Motors are stored and shipped with the encoder connector bare. A cap must keep dirt and knocks off its pins until the cable is fitted.

Heights are from the face on which the connector stands:
- Foot: 19 × 15.2 mm, corners R2.6, 2.2 mm high, with 1° of draft
- Shroud: 14.4 × 6.4 mm, up to 9.6 mm
- Two screw heads, 3.8 mm wide, on the foot, 5.3 mm either side of the middle across its short way; they end at 4.2 mm
- Step: at one end of the foot's long way, 11 mm from its middle, the face ends at a step up to 0.7 mm high, which the cap must clear
- The cap goes on and comes off by hand, without tools, and stays on in transport
- Total height at most 17 mm
- Storage from −20 °C
- 100,000 a year, at very low cost

The cap has to stretch over the foot and hold by itself, so it is a one-piece moulding in soft TPE with no clip.

Its mouth is 19 × 15.2 mm, the size of the foot, so it starts easily. Two millimetres up, the inside narrows to 18.5 × 14.8 mm. There it stretches by about 0.4 mm and grips.

Above that the room stays wide enough for the screw heads, then narrows round the shroud's top. The side walls are about 1 to 1.75 mm, thickest beside the grip.

Outside, the cap is widest at the same 2 mm height, 22 × 17.6 mm. The mould parts on this line, so both halves release. The sides then draw in, and the top rises to a rounded peak at 13.3 mm. The core follows it inside, so the top isn't a solid lump.

The part in FreeCAD (millimetres):

```python
"""Protective cap. z = 0 is its mouth, which sits 0.1 above the face on which the connector stands."""

import FreeCAD as App
import Part
from FreeCAD import Vector

CAP_WIDEST = 2
CAP_ROWS = [(0, 21.2, 17.2, 3.2), (1, 21.8, 17.5, 3.4), (CAP_WIDEST, 22, 17.6, 3.5), (3.3, 21.7, 17.4, 3.5), (4.6, 20.7, 16.7, 3.3), (6, 19.7, 15.9, 3.1),
            (7.6, 19.3, 15.5, 3), (9, 19, 15.2, 3), (10.2, 18.2, 14.4, 3), (11, 16.4, 12.6, 3), (11.4, 12.8, 10, 3), (11.8, 8.6, 7.6, 3),
            (12.4, 6, 5.8, 2.6), (13, 4, 3.9, 1.8), (13.3, 1.6, 1.6, 0.7)]  # height, width, length, corner radius
CAP_ROOM = [(0, 19, 15.2, 2.6), (0.7, 18.6, 14.85, 2.5), (CAP_WIDEST, 18.5, 14.8, 2.5), (4.1, 18.3, 14.7, 2.5), (6, 17.2, 13.4, 2.2), (8.8, 16.6, 12.8, 2), (9.9, 15.2, 11.4, 2),
            (10.3, 7, 6, 2), (11.7, 2.4, 2.4, 1)]  # stretches 0.4 over the connector's base


def cap_wires(rows):
    wires = []
    for z, width, length, radius in rows:
        x, y = width / 2, length / 2
        cx, cy = x - radius, y - radius
        up = Vector(0, 0, 1)
        wires.append(Part.Wire([
            Part.makeLine(Vector(-cx, -y, z), Vector(cx, -y, z)),
            Part.makeCircle(radius, Vector(cx, -cy, z), up, 270, 360),
            Part.makeLine(Vector(x, -cy, z), Vector(x, cy, z)),
            Part.makeCircle(radius, Vector(cx, cy, z), up, 0, 90),
            Part.makeLine(Vector(cx, y, z), Vector(-cx, y, z)),
            Part.makeCircle(radius, Vector(-cx, cy, z), up, 90, 180),
            Part.makeLine(Vector(-x, cy, z), Vector(-x, -cy, z)),
            Part.makeCircle(radius, Vector(-cx, -cy, z), up, 180, 270),
        ]))
    return wires


cap = Part.makeLoft(cap_wires(CAP_ROWS), True, False, False, 8)
room = Part.makeLoft(cap_wires(CAP_ROOM), True, True)

result = cap.cut(room)
Part.show(result)
```
